A plastic extruder's nozzle holder has to be drawn on to its barrel without turning, and released again for cleaning.

Needs, in mm:

- Barrel: stainless 420, external thread M32 × 1.5, 14 long from its end face.
- Holder: stainless 420, body Ø26 with a collar Ø30 × 5, which stands 0.5 off the barrel's end when seated.
- Clamping force 23 kN from 80 N m, with nickel paste; melt pressure pushes the holder off with 11 kN.
- Works at up to 500 °C and must keep its grip through heating and cooling.
- Turned with an ordinary open spanner.
- Insulation round it has a bore of 43; on the barrel a heater ends 34 before the barrel's end face.
- 150 a year.

The nut hooks over the holder's collar with an inner lip and screws on to the barrel. It is stainless 420 like the barrel and the holder, so all three grow alike and the clamping force survives heating.

The lip is 5 thick with a 26.4 hole. It bears on about 160 mm² of collar: 23 kN gives 144 MPa there, and 49 MPa in shear through the lip.

Behind the lip a relief of 32.4 × 3.15 lets the threading tool run out. The thread then fills the rest of the 24 mm length, so nearly all of the barrel's thread is used.

The hexagon is 38 across flats. The wall at the relief is 2.8 at its thinnest, and the section there sees about 55 MPa. Full corners would measure 43.9 and foul the insulation, so the blank is turned to 42 first and the hexagon milled from it. Bevels of 1.3 break its ends.

The part in CadQuery (millimetres):

```python
"""Union nut."""

import math

import cadquery as cq

BARREL_D = 32
HOLDER_D = 26
UNION_AF, UNION_CORNERS, UNION_L, UNION_LIP, THREAD_RELIEF = 38, 42, 24, 5, 3.15  # tightened to 80 N m on nickel paste: 23 kN on the melt seal
UNION_OUTSIDE = [(UNION_AF - 0.4, 0), (UNION_CORNERS, 1.3), (UNION_CORNERS, UNION_L - 1.3), (UNION_AF - 0.4, UNION_L)]
UNION_INSIDE = [(HOLDER_D + 0.4, 0), (HOLDER_D + 0.4, UNION_LIP), (BARREL_D + 0.4, UNION_LIP), (BARREL_D + 0.4, UNION_LIP + THREAD_RELIEF), (BARREL_D, UNION_LIP + THREAD_RELIEF), (BARREL_D, UNION_L)]


def half_section(outside, inside=None):
    """The section of a turned piece, from its (diameter, z) points."""
    inside = inside or [(0, outside[0][1]), (0, outside[-1][1])]
    return cq.Workplane("XZ").polyline([(d / 2, z) for d, z in outside + inside[::-1]]).close()


hexagon = cq.Workplane("XY").polygon(6, UNION_AF / math.cos(math.pi / 6)).extrude(UNION_L)
nut = half_section(UNION_OUTSIDE, UNION_INSIDE).revolve(360, (0, 0, 0), (0, 1, 0)).intersect(hexagon)

result = nut
```
